A camera stand has a clamp block on each of its two posts, and from each block a round bar, 18 mm across, sticks out level. We need the piece that joins bar to block: two per stand, 240 a year, and the same piece must serve left and right. The bar's axis meets the post's axis, which is zero. The block's side face is 22 from it and 26 high; it runs from 18 on one side of the bar's axis to 50 on the other. It has two M4 threads, 9.5 deep, at mid-height, 21 and 38 from the bar's axis. The bar carries 10 N at 200 from that face, and weighs 5 N itself. It must come out and go back without marks, and may not droop or turn. Keep within 60 of the post's axis, as other clamps slide on the bar.

A set screw would mark the bar, so the socket grips it all round: a bore reamed to 18.05, slit on one side and drawn together by an M4 screw. I mill it from a block of 6061, 26 high to match its neighbour, and anodise it.

The jaws must be free to close. So only the heel, from 16 to 50 off the bar's axis, touches the block; the rest stands 2 mm clear. From the heel the body tapers to a nose 38 wide, 50 from the post, which gives the bar 26 mm of bore.

Load and bar bring about 2.6 N m to the joint. The heel's lower edge is 13 mm below the screws, so the pair pulls 200 N, which is little for two M4. Their heads sink into deep counterbores that leave 8 mm to clamp. The outline is symmetrical about mid-height, so turned over it serves the other post, with its clamp screw put in from the other side.

The part in build123d (millimetres):

```python
"""Boom socket. Its heel is screwed to the corner clamp; its split jaws stand clear of it, so that they can close on the boom."""

import math
from build123d import *

CLEAR = {3: 3.4, 4: 4.5, 5: 5.5, 6: 6.6, 8: 9}
COUNTERBORE = {3: 6, 4: 8, 6: 11}
UPWARD = (0, 0, 1)
RIGHT = (1, 0, 0)
CUT = Mode.SUBTRACT
ROD = 18
ROD_BORE = 18.05
SLIT = 1.5
CORNER_T = 26
CORNER_FRONT = 18
CORNER_BACK = 50
CORNER_SIDE = 22
SOCKET_END, SOCKET_NOSE, SOCKET_LAND, SOCKET_GAP, SOCKET_HEEL = 50, 20, 4, 2, (11, 16)  # the boom's socket tapers from the block to its nose
SOCKET_SCREWS_Y, SOCKET_GRIP = (21, 38), 8


def on(x, y, z, way=UPWARD):
    """A place on a face; way points out of it."""
    return Location(Plane((x, y, z), z_dir=way))


def within(frames, places, lift=0):
    """The places as they lie in each frame, lifted off their face by what a screw clamps there."""
    return [f * p * Pos(0, 0, lift) for f in (frames if isinstance(frames, list) else [frames]) for p in places]


def lifted(places, lift):
    return within(Pos(), places, lift)


def drill(places, d, depth):
    with Locations(*places):
        Cylinder(d / 2, depth, align=(Align.CENTER, Align.CENTER, Align.MAX), mode=CUT)


def counterbore(places, m, head, depth):
    drill(places, COUNTERBORE[m], head)
    drill(places, CLEAR[m], depth)


def slab(length, width, z0, z1, r=0, x=0, y=0, mode=Mode.ADD, taper=0):
    with BuildSketch(Plane.XY.offset(z0)) as plan:
        with Locations((x, y)):
            RectangleRounded(length, width, r) if r else Rectangle(length, width)
    extrude(plan.sketch, amount=z1 - z0, taper=taper, mode=mode)


def prism(points, plane, half_width, radius=0, rounded=(), mode=Mode.ADD):
    """Extrudes a polygon to both sides of its plane; the corners listed in rounded get the radius."""
    with BuildSketch(plane) as side:
        with BuildLine():
            Polyline(*points, close=True)
        make_face()
        if rounded:
            fillet([v for v in side.vertices() if any(math.dist((v.X, v.Y), points[k]) < 0.01 for k in rounded)], radius)
    extrude(side.sketch, amount=half_width, both=True, mode=mode)


SOCKET_SCREWS = [on(CORNER_SIDE, y, 0, RIGHT) for y in SOCKET_SCREWS_Y]
SOCKET_CLAMP = on((CORNER_SIDE + SOCKET_GAP + SOCKET_END) / 2, -(CORNER_FRONT + ROD / 2) / 2, CORNER_T / 2)


def clamp_screw_hole(place, width):
    drill([place], 4, width)
    drill([place], CLEAR[4], width / 2)


def socket_wedge():
    root = CORNER_SIDE + SOCKET_GAP
    with BuildPart() as wedge:
        prism([(root, -CORNER_FRONT), (SOCKET_END, -CORNER_FRONT), (SOCKET_END, SOCKET_NOSE), (CORNER_SIDE + SOCKET_LAND, CORNER_BACK), (CORNER_SIDE, CORNER_BACK), (CORNER_SIDE, SOCKET_HEEL[1]), (root, SOCKET_HEEL[0])],
              Plane.XY, CORNER_T / 2, 2, [0, 1, 2, 3])
    return wedge.part


length = SOCKET_END - CORNER_SIDE
with BuildPart() as socket:
    add(socket_wedge())
    drill([on(SOCKET_END, 0, 0, RIGHT)], ROD_BORE, length)
    slab(2 * length, CORNER_FRONT, -SLIT / 2, SLIT / 2, x=SOCKET_END, y=-CORNER_FRONT / 2, mode=CUT)
    clamp_screw_hole(SOCKET_CLAMP, CORNER_T)
    counterbore(lifted(SOCKET_SCREWS, length), 4, length - SOCKET_GRIP, length)

result = socket.part
```
